We need a support that bridges the dirty-water tank of a cleaning robot and holds up its lidar and control console.

- It stands on a steel shelf, welded, with gussets at its feet. Heights count from this shelf.
- A plate is welded on top, its underside 431 up. Someone leaning on the console puts 500 N on its middle.
- Small brackets for the hood are welded to its shoulders.
- The tank is 620 wide and 320 high with 24 radius corners. To come out it is lifted 41 and slid forward under the support.
- The tank's strap goes with it: its feet reach 335 to each side, and its bolt stands 14 above the tank.
- Splashes and damp; 200 a year.

One bent tube does this job without joints: two legs and a crossbar, in S235, 25 mm across with a 2 mm wall.

The strap's feet set the span. With the legs 350 from the middle, their inner sides lie at 337.5 and the feet pass by 2.5 mm. The crossbar's underside is 406 up, 31 above the strap's bolt when the tank is lifted.

Both bends have a 120 mm centre-line radius, nearly five diameters. The lifted tank's corner, with the strap on it, still clears the inside of the bend by about 14 mm.

Taken as a simple beam, 500 N over 700 mm gives 87.5 N m. The tube's section modulus is 770 mm³, so that is 114 MPa against 235. The stiff corners lower it further. It is welded in and powder coated with the frame.

With both feet welded shut on the shelf, the hot air inside would blow through the last weld. So a 6 mm hole goes through the rear wall of one leg, 20 above the shelf. The gussets leave that side free, and the load on the crossbar bends the legs sideways, so it hardly strains that wall.

The part in FreeCAD (millimetres):

```python
"""Mast."""

import math

import FreeCAD as App
import Part
from FreeCAD import Vector

SPLIT = 645  # the shelf's top, above the floor
CONSOLE = ((1080, 238, -226, 34, 110, 120), (1110, 236, -224, 32, 110, 120), (1128, 234, -222, 30, 110, 120),
           (1134, 215, -216, 12, 105, 110), (1143, 165, -208, -14, 90, 94), (1148, 118, -200, -32, 78, 80))
MAST_X = 350
MAST_D = 25
MAST_WALL = 2
MAST_R = 120
BRIDGE_T = 4
VENT_D = 6  # lets the hot air out while the feet are welded
VENT_Z = 20


def staple(half, low, high, r):
    """The centre line of two legs and a crossbar."""
    k = r * (1 - math.sqrt(0.5))
    a, b = Vector(-half, 0, low), Vector(-half, 0, high - r)
    c, d = Vector(-half + r, 0, high), Vector(half - r, 0, high)
    e, f = Vector(half, 0, high - r), Vector(half, 0, low)
    line = [
        Part.LineSegment(a, b),
        Part.Arc(b, Vector(-half + k, 0, high - k), c),
        Part.LineSegment(c, d),
        Part.Arc(d, Vector(half - k, 0, high - k), e),
        Part.LineSegment(e, f),
    ]
    return Part.Wire([g.toShape() for g in line])


def mast_path():
    return staple(MAST_X, 0, CONSOLE[0][0] - BRIDGE_T - MAST_D / 2 - SPLIT, MAST_R)


def rod(radius):
    """A solid round bar along the mast's centre line."""
    profile = Part.Wire([Part.makeCircle(radius, Vector(-MAST_X, 0, 0))])
    return mast_path().makePipeShell([profile], True, False)


mast = rod(MAST_D / 2).cut(rod(MAST_D / 2 - MAST_WALL))
# through the rear wall only
vent = Part.makeCylinder(VENT_D / 2, MAST_D / 2, Vector(MAST_X, MAST_D / 4, VENT_Z), Vector(0, 1, 0))
mast = mast.cut(vent)

result = mast
Part.show(result)
```
